We need the long outer member for each side of a contest robot's base, two a year. Measure from the middle of its length.

- At each end it meets a corner rail that turns 50 degrees inward. The centre lines cross 225 mm from the middle. All the neighbouring rails are 25 mm square.
- A 2 mm plate lies on top at each end, with 3.3 mm holes on the rail's centre line at 105 and 195 mm.
- A switch bracket lies on top, with 3.3 mm holes 12 mm to each side of the middle.
- A roller bracket sits underneath at each end, with 3.3 mm holes at 195 and 213 mm.

The team lifts the 25 kg robot by these two members, so take 125 N at the middle, carried by the plates' holes at 105 mm. Indoor use. Nobody in the shop can weld aluminium.

The rail has to match 25 mm neighbours and take fasteners from above and below, so I use 25 x 25 x 1.5 mm box tube in 6063-T6, sawn and drilled in a jig.

Lifting gives 125 N x 210 mm / 4 = 6.6 N m. The section modulus is about 1,040 mm³, so the stress is near 6 MPa. Strength does not decide the wall; 1.5 mm gives blind rivets a sound grip.

Both ends are cut at 25 degrees, half of the 50 degree turn, so rail and corner rail meet on equal faces. The tube is 450 mm long on its centre line and 462 mm on its outer side.

There are six 3.3 mm holes in the top wall and four in the bottom. Each goes through one wall only, because a blind rivet needs no access from behind. The pattern is symmetrical, so the same piece serves left and right.

CAD program (build123d, mm):

```python
"""Side rail."""

import math
from build123d import *

Y = Vector(0, 1, 0)
Z = Vector(0, 0, 1)
SIDES = (1, -1)
QUARTERS = [(1, -1), (-1, -1), (1, 1), (-1, 1)]
DOWNWARD = (Align.CENTER, Align.CENTER, Align.MAX)


def tan(degrees):
    return math.tan(math.radians(degrees))


def at(point, z=Z, x=None):
    """A place at point whose z axis, and x axis if given, point those ways."""
    return Location(Plane(point, x_dir=x, z_dir=z))


TUBE, WALL = 25, 1.5  # frame tube
SHEET = 2  # gussets and brackets; bent to an inside radius of one thickness
RIVET_HOLE = 3.3
HALF_W, HALF_L, END_HALF, CORNER = 308, 360, 154, 40  # octagon: half width, half length, half an end rail, angle of the diagonals
SIDE_HALF = HALF_L - (HALF_W - END_HALF) * tan(CORNER)
RAIL_Z = 22  # clearance under the rails
RAIL_MID, RAIL_TOP = RAIL_Z + TUBE / 2, RAIL_Z + TUBE
FLOOR = RAIL_TOP + SHEET  # top of the corner plates
BAY = 172  # between the long members, and the length of every cross member
RUN = (BAY + TUBE) / 2  # centre line of long members, cross members, posts and runners
END_Y, SIDE_X = HALF_L - TUBE / 2, HALF_W - TUBE / 2
LATERAL_X = RUN + (TUBE + BAY) / 2
END_MITRE, SIDE_MITRE = CORNER / 2, 45 - CORNER / 2
DIAGONAL_FROM = Vector(END_HALF - TUBE / 2 * tan(END_MITRE), END_Y)
DIAGONAL_TO = Vector(SIDE_X, SIDE_HALF - TUBE / 2 * tan(SIDE_MITRE))
MEMBER_RIVETS = (61, 77)  # from the middle of a cross member
WHEEL_INSET = 53
MOTOR_FACE = 28  # from the wheel's middle to the gearbox
LIFT_X = -237
LIFT_POST_Y = 181


def quartered(points):
    return [(sx * x, sy * y) for sx, sy in QUARTERS for x, y in points]


def on_floor(points, lift=0):
    return [at((x, y, FLOOR + lift)) for x, y in points]


def under_rails(points):
    return [at((x, y, RAIL_Z - SHEET), -Z) for x, y in points]


SIDE_RAILS = [at((s * SIDE_X, 0, RAIL_MID), Z, Y * s) for s in SIDES]
DIAGONAL_MID, DIAGONAL_WAY = (DIAGONAL_FROM + DIAGONAL_TO) / 2, (DIAGONAL_TO - DIAGONAL_FROM).normalized()
MOTOR_END_Y, MOTOR_SIDE_X = (half - WHEEL_INSET - MOTOR_FACE - TUBE / 2 for half in (HALF_L, HALF_W))
BASE_RIVETS = on_floor(quartered(
    [(122, END_Y), (140, END_Y), (SIDE_X, 105), (SIDE_X, 195), (RUN, RUN), (RUN, LIFT_POST_Y), (RUN, 320)]
    + [(p.X, p.Y) for p in (DIAGONAL_MID + DIAGONAL_WAY * s for s in (-70, 18, 70))]
    + [p for r in MEMBER_RIVETS for p in ((r, RUN), (LATERAL_X - r, RUN), (LATERAL_X + r, RUN), (r, MOTOR_END_Y), (MOTOR_SIDE_X, r))]
) + [(LIFT_X, 122), (LIFT_X, 240)])
EAR_RIVETS = under_rails(quartered([(SIDE_X, 195), (SIDE_X, 213), tuple(DIAGONAL_MID + DIAGONAL_WAY * 70)[:2]]))
FEELER_RIVETS = on_floor([(sx * SIDE_X, y) for sx in SIDES for y in (-12, 12)])


def drill(seat, pattern, d, depth, start=0):
    """Holes under the fasteners of pattern, from start to depth below their heads, in the piece that sits at seat."""
    with Locations(*[seat.inverse() * place * Pos(0, 0, -start) for place in pattern]):
        Cylinder(d / 2, depth - start, align=DOWNWARD, mode=Mode.SUBTRACT)


def rivet_holes(seat, pattern, depth=2 * SHEET + WALL + 1):
    drill(seat, pattern, RIVET_HOLE, depth)


def tube(length, w=TUBE, h=TUBE, wall=WALL, mitres=(0, 0)):
    """Box tube along x about the origin; the mitres make it shorter on its +y side."""
    with BuildSketch() as plan:
        Polygon(*[(end * (length / 2 - side * w / 2 * tan(mitres[end > 0])), side * w / 2) for end, side in ((-1, -1), (1, -1), (1, 1), (-1, 1))], align=None)
    extrude(plan.sketch, h / 2, both=True)
    Box(2 * length, w - 2 * wall, h - 2 * wall, mode=Mode.SUBTRACT)


with BuildPart() as rail:
    tube(2 * DIAGONAL_TO.Y, mitres=(SIDE_MITRE, SIDE_MITRE))
    rivet_holes(SIDE_RAILS[0], BASE_RIVETS + FEELER_RIVETS + EAR_RIVETS)

result = rail.part
```
